Needed: the cover that closes a ten-cell lithium battery and holds its contents still, 20,000 a year. Datum: middle of the pack's underside; x toward the plug, z up, mm.

- The tray below ends at z 40, 73 × 114 outside with corners of R 4. 2.9 × 9.5 mm screws come up at (±24, ±52) through 3 mm of it.
- The upper five cells lie along x, Ø18.4, 18.8 apart, axes at z 30.6.
- A circuit board, 34 × 90 × 1.6, lies on a 2.5 mm foam pad on the cells, with its underside at z 41.5. It has Ø3.2 holes at (0, ±28.2).
- A plug, 22 wide and 7 high with corners of R 1, sits in the front wall from z 40 to 47 and reaches back to x 26.5. It is pushed hard when the pack goes home. Its flange, 24.6 wide and 5 high, lies behind the wall from x 32.5 to 34.2 and holds it when the pack is pulled out.
- The bay allows a pack height of 50.6 at its inner end.
- The case must resist fire and rough handling.

Closing the case should also clamp everything in it, so that no part needs its own screw. The lid is a shallow cap in flame-retardant PC-ABS, injection moulded with 2 mm walls. Its top is at z 50.

Two pegs pass through the board's holes, and their shoulders, Ø4.4, press on its top. That squeezes the foam from 2.5 to 1.7 mm and holds board and cells down together. Short ribs at x ±20, beside the board, are hollowed to the cells and leave them only about 0.2 mm of play.

The front wall has a notch for the plug that is open at the seam, so the plug drops in before the lid closes and the tool needs no slide. Its draft narrows it from 22.5 mm at the seam to 22.2 mm at its top, which leaves the 22 mm plug 0.1 mm on each side there. A notch 0.3 mm narrower would pinch the plug above z 44.3, by up to 0.06 mm. Two ribs stand 0.2 mm behind the plug and take the push when the pack goes home.

Four posts take the screws in pilots 8 mm deep, for 6.5 mm of thread. A rib ties each to the side wall.

The model, in CadQuery:

```python
"""Pack lid."""

import math
import cadquery as cq

SIDES = (-1, 1)  # right, left
TAPPING = {2.9: (2.3, 3.3, 6), 3.9: (3.1, 4.3, 7.6), 4.8: (3.8, 5.3, 9)}
CELL_D = 18.4
CELL_PITCH = 18.8
PACK_SIZE = (73, 114, 50)


def slope(degrees):
    return math.tan(math.radians(degrees))


def peg(at, z0, z1, d, draft):
    """A round peg of diameter d at z0, which widens toward z1 by its draft."""
    h = z1 - z0
    return cq.Solid.makeCone(d / 2, d / 2 + h * slope(draft), h, cq.Vector(at[0], at[1], z0))


def pilot(at, tip, floor, screw):
    """A screw's pilot hole, with its lead-in and draft."""
    r = TAPPING[screw][0] / 2
    return (
        cq.Workplane("XZ")
        .polyline([(0, tip - 1), (r + 0.4, tip - 1), (r + 0.4, tip), (r, tip + 0.5), (r - (floor - tip) * slope(0.55), floor), (0, floor)])
        .close()
        .revolve(360, (0, 0, 0), (0, 1, 0))
        .translate((at[0], at[1], 0))
    )


def rib(at, size, tip, root):
    """A rib centred on at, of the given size at its tip and drafted toward its root."""
    h = root - tip
    grow = 2 * h * slope(0.6)
    return (
        cq.Workplane("XY", origin=(at[0], at[1], tip))
        .rect(size[0], size[1])
        .workplane(offset=h)
        .rect(size[0] + grow, size[1] + grow)
        .loft(ruled=True)
    )


PACK_SEAM, PACK_WALL, PACK_BOARD_Z = 40, 2, 41.5
PACK_R = 4
PACK_SCREWS, PACK_POSTS = [(u * 24, v * 52) for u in SIDES for v in SIDES], [(0, s * 1.5 * CELL_PITCH) for s in SIDES]
CELL_Y, CELL_Z = [(k - 2) * CELL_PITCH for k in range(5)], [PACK_WALL + 1 + CELL_D * f for f in (0.5, 1.5)]
PACK_RIB_X = 20


def cradle(y, z):
    return cq.Workplane("YZ").center(y, z).circle((CELL_D + 0.45) / 2).extrude(30, both=True)  # takes 18650 cells up to 18.6


BOARD_T = 1.6

top = PACK_SIZE[2]
outside = cq.Sketch().rect(PACK_SIZE[0], PACK_SIZE[1]).vertices().fillet(PACK_R)
inside = cq.Sketch().rect(PACK_SIZE[0] - 2 * PACK_WALL, PACK_SIZE[1] - 2 * PACK_WALL).vertices().fillet(PACK_R - PACK_WALL)

seam = cq.Workplane("XY", origin=(0, 0, PACK_SEAM))
lid = seam.placeSketch(outside).extrude(top - PACK_SEAM, taper=1)
cavity = cq.Workplane("XY", origin=(0, 0, PACK_SEAM)).placeSketch(inside).extrude(top - PACK_WALL - PACK_SEAM, taper=1)
lid = lid.cut(cavity)

for s in SIDES:
    for y in CELL_Y:
        if y or s < 0:
            lid = lid.union(rib((s * PACK_RIB_X, y), (1.6, 4), 38, top - 1).cut(cradle(y, CELL_Z[1])))

for p in PACK_SCREWS:
    lid = lid.union(peg(p, PACK_SEAM, top - 1, 6.6, 0.6))
for p in PACK_POSTS:
    for z, d in ((PACK_BOARD_Z + BOARD_T, 4.4), (PACK_BOARD_Z + 0.2, 2.8)):  # two pegs locate the board
        lid = lid.union(peg(p, z, top - 1, d, 0.6))

for x, y in PACK_SCREWS:
    lid = lid.union(rib((x, 1.04 * y), (4.6, 0.08 * abs(y)), PACK_SEAM, top - 1))
for s in SIDES:
    lid = lid.union(rib((23.9, s * 10.2), (4.8, 1.6), PACK_SEAM + 1, top - 1))  # behind the plug

for p in PACK_SCREWS:
    lid = lid.cut(pilot(p, PACK_SEAM, top - PACK_WALL, 2.9))

# clears the 22 mm plug up to its top
plug = (
    cq.Workplane("YZ", origin=(30, 0, 0))
    .polyline([(-11.25, PACK_SEAM - 1), (11.25, PACK_SEAM - 1), (11.1, PACK_SEAM + 7), (-11.1, PACK_SEAM + 7)])
    .close()
    .extrude(10)
)
lid = lid.cut(plug)

result = lid
```
